- Job: drives one wheel of an indoor robot and carries its load, so that the gearbox sees torque only.
- Positions run outward along the axle from the outer face of the swing arm, a 6 mm plate. The gearbox is bolted to its inner face, at −6.
- Gearbox output: 15 mm bore with a groove for a 5 mm key, open from −3 to −26.
- Two 6202 bearings (15 mm bore, 11 wide) start at 3 and 20. Their inner rings are 21.4 mm across at the shoulder.
- Loose spacers, 6 long, lie between the bearings and outside them.
- Wheel hub: 15 mm bore, from 37 to 59, with a 5 mm keyway.
- A 24 mm washer and an M6 screw close the outer end. They must clamp hub and inner rings together.
- The shaft goes in from the gearbox side, with the bearings already seated.
- Loads: 23 N m of torque; 394 N radially at 32; 165 N sideways at the tyre, 85 mm from the axis.
- 600 a year.

One screw has to clamp the whole stack, so the shaft needs a shoulder at its inner end. A collar 20 mm across and 3 mm long bears on the first inner ring. The shaft ends at 58, 1 mm short of the hub's face, so the washer presses on the hub and not on the shaft.

Only the stretch under the bearings is a full 15 mm. Both ends are 0.03 mm smaller: the outer one passes through the bearings freely, and the inner one slides into the gearbox. It stops 2 mm short of that bore's floor.

C45 bar is turned from both ends. Two keyways, 18 × 5 mm and 3 deep, are milled on the same side. The M6 thread is 16 mm deep.

Bending is at most 165 × 0.085 + 394 × 0.0065 = 16.6 N m. Over the 259 mm³ left at a keyway that is 64 MPa. The key presses on its groove with about 79 MPa. Blackening keeps the fits.

CAD program (FreeCAD, mm):

```python
"""Wheel shaft."""

import FreeCAD as App
import Part
from FreeCAD import Vector

PITCH = {3: 0.5, 4: 0.7, 5: 0.8, 6: 1, 8: 1.25}
TAP_DRILL = {3: 2.5, 4: 3.3, 5: 4.2, 6: 5, 8: 6.8}
LEAD = 0.5                                         # lead-in chamfer
PILOT_L = 3
SHAFT_D = 15
BEARING_W = 11
SPACER_L = 6
FIT = 0.03
COLLAR_D, SHAFT_IN = 20, 24
KEY = 5
KEY_L = 18
KEY_DEEP = 3
BEARINGS_AT = (PILOT_L, PILOT_L + BEARING_W + SPACER_L)
SEAT_END = BEARINGS_AT[1] + BEARING_W
HUB_AT = SEAT_END + SPACER_L
HUB_L = 22
KEYS_AT = (-SHAFT_IN / 2 - 1, HUB_AT + HUB_L / 2 - 0.5)
SHAFT_END = HUB_AT + HUB_L - 1
SHAFT_TAP = 16


def turned(profile):
    """Revolves (diameter, z) points about the z axis."""
    points = [Vector(d / 2, 0, z) for d, z in profile]
    section = Part.Face(Part.makePolygon(points + points[:1]))
    return section.revolve(Vector(0, 0, 0), Vector(0, 0, 1), 360)


def keyway(z):
    """A round-ended key slot along the shaft, centred at height z."""
    x, r, h = SHAFT_D / 2 - KEY_DEEP, KEY / 2, (KEY_L - KEY) / 2
    a, b = Vector(x, r, z - h), Vector(x, r, z + h)
    c, d = Vector(x, -r, z + h), Vector(x, -r, z - h)
    outline = Part.Wire([
        Part.LineSegment(a, b).toShape(),
        Part.Arc(b, Vector(x, 0, z + h + r), c).toShape(),
        Part.LineSegment(c, d).toShape(),
        Part.Arc(d, Vector(x, 0, z - h - r), a).toShape(),
    ])
    return Part.Face(outline).extrude(Vector(KEY_DEEP + 1, 0, 0))


def tapped(d, start, way, depth):
    """A blind thread, with its core hole three pitches deeper."""
    core, end = TAP_DRILL[d], depth + 3 * PITCH[d]
    thread = Part.makeCylinder(d / 2, depth, start, way)
    drill = Part.makeCylinder(core / 2, end, start, way)
    tip = Part.makeCone(core / 2, 0, 0.3 * core, start + way * end, way)
    return thread.multiFuse([drill, tip])


slip, c = SHAFT_D - FIT, 2 * LEAD
shaft = turned([(0, -SHAFT_IN), (slip - c, -SHAFT_IN), (slip, LEAD - SHAFT_IN), (slip, 0), (COLLAR_D, 0), (COLLAR_D, PILOT_L), (SHAFT_D, PILOT_L),
                (SHAFT_D, SEAT_END), (slip, SEAT_END + LEAD), (slip, SHAFT_END - LEAD), (slip - c, SHAFT_END), (0, SHAFT_END)])
for z in KEYS_AT:
    shaft = shaft.cut(keyway(z))
shaft = shaft.cut(tapped(6, Vector(0, 0, SHAFT_END), Vector(0, 0, -1), SHAFT_TAP))

result = shaft
Part.show(result)
```
